Middle deck of three in a 400 V, 12 A switch: it houses one contact of each pole. Datum: shaft axis and rear face of the left half, z forward. The right half stands 5 mm ahead; decks repeat every 10 mm.

A cam of 8 mm radius turns on the axis. Each side has a follower, 3 x 8.5 mm, sliding along x, and a 17 x 5.8 mm bridge moving 1.8 mm. Its 4.4 mm spring ends at x = ±19.5. Terminals are 1.2 mm brass, above and below: legs at x = ±11; pads at x = 6 and -16, y = ±15.5, tilted 30°.

The deck ahead has its pads at x = 16 and -6. Shield them from fingers, but admit a 5 mm screwdriver. Its sides offer channels 12.6 mm wide from x = ±20.5, centred at y = 2.5 right and -2.5 left, with catches 7.2 mm wide. Its side walls, from x = ±19.55 to ±20.5 and y = -10 to 10, run 1.8 mm back into this deck.

Stay within 50 x 50 mm. 100,000 a year.

Live parts on both sides call for an insulating, flame-retardant body with many pockets, so it is moulded in PA6 V0. Contact pockets open to the rear and are 8.8 mm deep. That leaves a 1.2 mm wall in the 10 mm pitch, and each deck's open side is closed by the next.

The cam runs in a 16.8 mm bore. Follower guides are 3.4 mm wide at the mouth. The terminal slots narrow with the 0.5° draft and grip the 1.2 mm leg at the floor, while a sill in the leg's notch takes a pull on the wire.

On the front, hoods reach 5 mm over the pads ahead, with 5.2 mm grooves for the screwdriver. Keys hold those terminals down.

Two side latches with 7.6 mm eyes snap over the catches, so the deck needs no screws. Its own catches lean by 10° and wedge the next seam shut. The side walls run 1.8 mm into the next piece and cover the seam beside the springs. A barrier separates the poles.

CAD program (CadQuery, mm):

```python
"""Second deck: k counts from 0 at the front. Its stagger is 1 where the terminals stand to the right of their contacts, -1 to the left."""

from math import cos, radians, sin, tan
import cadquery as cq

DRAFT, WALL, CORNER = 0.5, 1.2, 0.5
FIT = 0.05
PLAY = 0.2
SIDES = (-1, 1)
HEAD_ROOM = 6
BLOCK_W = 44
BLOCK_H = 39
BLOCK_WALL = 1.6
PITCH = 10
FIRST_DECK = 17.5
STEP, STEP_LEAN, CELL = PITCH / 2, 0.1, PITCH - WALL
CHANNEL_X, LATCH_X, LATCH_Y, LATCH_W, LATCH_L, LATCH_T = 20.5, 21, 2.5, 12.2, 7, 1
EYE_W, EYE_FROM, EYE_TO, CATCH, CATCH_LEAN = 7.6, 1.5, 5, 0.5, 10
LAP_X, LAP, LEDGE_X = 19.55, 1.8, 18.4  # side walls lap into the next piece: over 6.3 mm of creepage from the springs
GUARD_W, GUARD_TOP, GUARD_L, GUARD_ROOT, GUARD_NOTCH, BARRIER_TOP = 10.4, 22.5, 5, 2.5, 3.2, 21
CAM_R = 8
BORE_R = CAM_R + 0.4
STRIP, BEND_R, LEG_X, LEG_FOOT = 1.2, 1, 11, 2.9
SILL_FROM, SILL_TO, SILL_H = 5.6, 8, 1.3  # a sill in the leg's notch takes a pull on the wire
FOLLOWER_T = 3
CHAMBER_X, CHAMBER_Y, GUIDE_X, GUIDE_Y, SPRING_SEAT = 3, 10, 12.4, 3.8, 19.5
CLOSED_SPRING = dict(outer=4.4)
STAGGER, SLANT, PAD_Y, PAD_Z = 5, 30, 15.5, 4.9
SCREW_ROOM = 2.4
HEAD_STOP = 5.4
WINDOW_W, POCKET_Y, DRIVER_D = 8, 11.5, 5.2


def span(sketch, x0, x1, y0, y1, mode="a"):
    """A rectangle between limits, in the sketch at hand."""
    return sketch.push([((x0 + x1) / 2, (y0 + y1) / 2)]).rect(abs(x1 - x0), abs(y1 - y0), mode=mode).reset()


def drafted(x0, x1, y0, y1, z, height, both=False):
    """A drafted block on a rectangle between limits; it narrows away from z."""
    return (
        cq.Workplane("XY", origin=((x0 + x1) / 2, (y0 + y1) / 2, z))
        .rect(abs(x1 - x0), abs(y1 - y0))
        .extrude(height, both=both, taper=DRAFT)
    )


def rounded(width, height, radius):
    return cq.Sketch().rect(width, height).vertices().fillet(radius).reset()


def beyond(plane, offset):
    """All the room on the normal's side of a plane."""
    return cq.Workplane(plane).workplane(offset=offset).rect(200, 200).extrude(100)


def ahead(side):
    return STEP if side > 0 else 0


def pad_plane(side, stagger, rear):
    """The wire face of a deck's upper terminal: Z along its screw, Y the way the wire leaves."""
    origin = (side * LEG_X + stagger * STAGGER, PAD_Y, PAD_Z + rear)
    return cq.Plane(origin, xDir=(-1, 0, 0), normal=(0, sin(radians(SLANT)), -cos(radians(SLANT))))


def cell_room(side, stagger):
    """The hollows of one contact: arc chamber, follower guide, spring pocket and two terminal pockets."""
    rear = ahead(side)
    pad = pad_plane(side, stagger, rear)
    x, leg = pad.origin.x, side * LEG_X
    slot = STRIP / 2 + CELL * tan(radians(DRAFT))  # it narrows to grip the leg at the floor
    spring, guide = CLOSED_SPRING["outer"] / 2 + PLAY, FOLLOWER_T / 2 + PLAY

    # the wire's window, down to the terminal's seat
    window = (
        drafted(x - WINDOW_W / 2, x + WINDOW_W / 2, POCKET_Y, BLOCK_H / 2 + 1, rear, CELL)
        .intersect(beyond(pad, -STRIP))
        .mirror("XZ", union=True)
    )

    plan = span(cq.Sketch(), side * CHAMBER_X, side * LAP_X, -CHAMBER_Y, CHAMBER_Y)
    plan = plan.circle(BORE_R + WALL, mode="s").vertices("<Y or >Y").fillet(CORNER).reset()
    plan = span(plan, 0, side * GUIDE_X, -GUIDE_Y, GUIDE_Y, "s")
    for up in SIDES:
        plan = span(plan, side * (SPRING_SEAT - 3), side * BLOCK_W, up * spring, up * (spring + WALL), "s")
    plan = span(plan, side * (CAM_R - 1), side * GUIDE_X, -guide, guide)
    for up in SIDES:
        plan = span(plan, leg - slot, leg + slot, up * (LEG_FOOT - 0.1), up * PAD_Y)
        plan = span(plan, x, leg - stagger * slot, up * POCKET_Y, up * (PAD_Y + 1.5))
        plan = span(plan, x - SCREW_ROOM, x + SCREW_ROOM, up * POCKET_Y, up * (BLOCK_H / 2 + 1))
    plan = plan.clean()
    room = cq.Workplane("XY", origin=(0, 0, rear)).placeSketch(plan).extrude(CELL, taper=DRAFT).union(window)

    # a ledge bears the spring's end, and covers the groove in the front face
    room = room.cut(
        drafted(side * LEDGE_X, side * BLOCK_W, -CHAMBER_Y - PLAY, CHAMBER_Y + PLAY, rear + CELL, spring - CELL / 2)
    )
    for up in SIDES:
        room = room.cut(drafted(leg - STRIP, leg + STRIP, up * SILL_FROM, up * SILL_TO, rear + CELL, -SILL_H))
    return room


def lap(side, height):
    """The side wall runs on into the next piece and locates it; its bevel leads the contact spring in."""
    return (
        drafted(side * LAP_X, side * CHANNEL_X, -CHAMBER_Y, CHAMBER_Y, ahead(side), -height)
        .faces("<Z")
        .edges("<X" if side > 0 else ">X")
        .chamfer(0.3)
    )


def lap_groove(side, height):
    return drafted(
        side * (LAP_X - 2 * FIT), side * (CHANNEL_X + FIT), -CHAMBER_Y - FIT, CHAMBER_Y + FIT,
        PITCH + ahead(side), -height - 2 * FIT,
    )


def guard(stagger):
    """The finger guard that reaches forward over a terminal screw of the deck in front."""
    top, reach = BLOCK_H / 2, GUARD_L + 1
    hood = (
        cq.Workplane("XY")
        .placeSketch(rounded(GUARD_W, 2 * GUARD_TOP, 0.9))
        .extrude(reach, both=True, taper=DRAFT)
    )
    # a low shoulder on one side
    hood = hood.union(drafted(0, -stagger * (GUARD_W / 2 + WALL), 0, BARRIER_TOP - 0.3, 0, reach, both=True))
    # the window widens both ways
    flare = reach * tan(radians(DRAFT))
    x, y = WINDOW_W / 2 + flare, BARRIER_TOP + flare
    for end in SIDES:
        hood = hood.cut(drafted(-x, x, -y, y, end * reach, -end * reach))
    profile = (
        cq.Workplane("YZ")
        .polyline([
            (top - 0.6, -GUARD_ROOT), (GUARD_TOP + 0.1, -0.5), (GUARD_TOP + 0.1, GUARD_L - 0.7), (GUARD_TOP - 0.6, GUARD_L),
            (top + 0.15, GUARD_L), (top + 0.05, 0), (top - 0.6, 0),
        ])
        .close()
        .extrude(GUARD_W, both=True)
    )
    # scoop in its lip
    scoop = (
        cq.Workplane("XY")
        .cylinder(2 * GUARD_L, GUARD_NOTCH / 2)
        .rotate((0, 0, 0), (1, 0, 0), 20)
        .translate((0, GUARD_TOP + 0.7, GUARD_L))
    )
    return hood.intersect(profile).cut(scoop)


def slab(rear, front):
    """A slice of the block; rear and front give the Z of its left and right halves."""
    profile = (
        cq.Workplane("XZ")
        .polyline([
            (-BLOCK_W, rear[0]), (-STEP_LEAN, rear[0]), (STEP_LEAN, rear[1]), (BLOCK_W, rear[1]),
            (BLOCK_W, front[1]), (STEP_LEAN, front[1]), (-STEP_LEAN, front[0]), (-BLOCK_W, front[0]),
        ])
        .close()
        .extrude(BLOCK_H, both=True)
    )
    return (
        cq.Workplane("XY", origin=(0, 0, front[1]))
        .placeSketch(rounded(BLOCK_W, BLOCK_H, 0.5))
        .extrude(rear[0] - front[1], taper=DRAFT)
        .intersect(profile)
    )


def lid(block, stagger, lap_height=LAP):
    """Adds what closes the deck in front: guards, screwdriver grooves, keys on terminals and springs, grooves for its laps, and two latches."""
    hood = guard(stagger)
    part = block
    for side in SIDES:
        face = PITCH + ahead(side)
        pad = pad_plane(side, stagger, face)
        # this key holds the terminal down on its sill
        key = drafted(
            side * LEG_X - STRIP / 2, side * LEG_X + STRIP / 2, GUIDE_Y + WALL, POCKET_Y - PLAY, face, CELL
        ).intersect(beyond(pad, FIT - STRIP - BEND_R))
        part = part.union(key.union(hood.translate((pad.origin.x, 0, face))).mirror("XZ", union=True))

        # the slackened screw stops here, and its clamp on the face beside it, still in the thread
        stop = cq.Workplane(pad).circle(HEAD_ROOM / 2).extrude(HEAD_STOP)
        driver = cq.Workplane(pad).circle(DRIVER_D / 2).extrude(2 * PITCH)
        part = part.cut(driver.union(stop).mirror("XZ", union=True))

        # this key shuts the spring's seat
        part = part.union(drafted(
            side * LEDGE_X, side * (LAP_X - PLAY), -FOLLOWER_T / 2, FOLLOWER_T / 2,
            face, (CELL - CLOSED_SPRING["outer"]) / 2 - PLAY,
        ))
        part = part.cut(lap_groove(side, lap_height))

        latch = span(cq.Sketch(), -LATCH_W / 2, LATCH_W / 2, -2, LATCH_L).vertices().fillet(0.6).reset()
        latch = span(latch, -EYE_W / 2, EYE_W / 2, EYE_FROM, EYE_TO, "s")
        part = part.union(
            cq.Workplane("YZ", origin=(side * LATCH_X, side * LATCH_Y, face))
            .placeSketch(latch)
            .extrude(side * LATCH_T)
        )
    return part


def coring(side, x0, x1, y0):
    """A pocket from behind that stays under the screwdriver grooves."""
    rear = ahead(side)
    pad = pad_plane(side, 0, PITCH + rear)
    under = cq.Plane(pad.origin, xDir=(1, 0, 0), normal=pad.yDir * -1)
    plan = span(cq.Sketch(), side * x0, side * x1, y0, BLOCK_H / 2 - BLOCK_WALL).vertices().fillet(CORNER).reset()
    return (
        cq.Workplane("XY", origin=(0, 0, rear))
        .placeSketch(plan)
        .extrude(CELL, taper=DRAFT)
        .intersect(beyond(under, HEAD_ROOM / 2 + WALL))
        .mirror("XZ", union=True)
    )


k = 1

stagger = (-1) ** k
deck = lid(slab((0, STEP), (PITCH, PITCH + STEP)), -stagger)
# barrier between the poles
deck = deck.union(drafted(
    stagger * PLAY, stagger * (PLAY + WALL), -BARRIER_TOP, BARRIER_TOP, ahead(stagger) + PITCH, -PITCH
))
deck = deck.cut(cq.Workplane("XY").circle(BORE_R).extrude(FIRST_DECK, taper=DRAFT))
for side in SIDES:
    rear, latch, spare = ahead(side), side * LATCH_Y, LEG_X - side * stagger * (STAGGER + 0.7)
    deck = deck.cut(cell_room(side, stagger))
    deck = deck.cut(coring(side, spare - WINDOW_W / 2, spare + WINDOW_W / 2, POCKET_Y))
    # channel and barb for the next piece's latch
    deck = deck.cut(
        cq.Workplane("YZ", origin=(side * CHANNEL_X, latch, rear + (LATCH_L + PLAY) / 2))
        .rect(LATCH_W + 2 * PLAY, LATCH_L + PLAY)
        .extrude(side * 2)
    )
    # the catch leans, so that the latch wedges the seam shut
    foot, crest, lean = side * CHANNEL_X, side * (LATCH_X + CATCH), tan(radians(CATCH_LEAN))
    catch = rear + EYE_TO - CATCH * lean
    deck = deck.union(
        cq.Workplane("XZ", origin=(0, latch, 0))
        .polyline([
            (foot, rear + EYE_FROM + PLAY), (crest, catch - 0.6), (crest, catch), (foot, catch + abs(crest - foot) * lean),
        ])
        .close()
        .extrude(EYE_W / 2 - PLAY, both=True)
    )
    deck = deck.union(lap(side, LAP))

result = deck
```
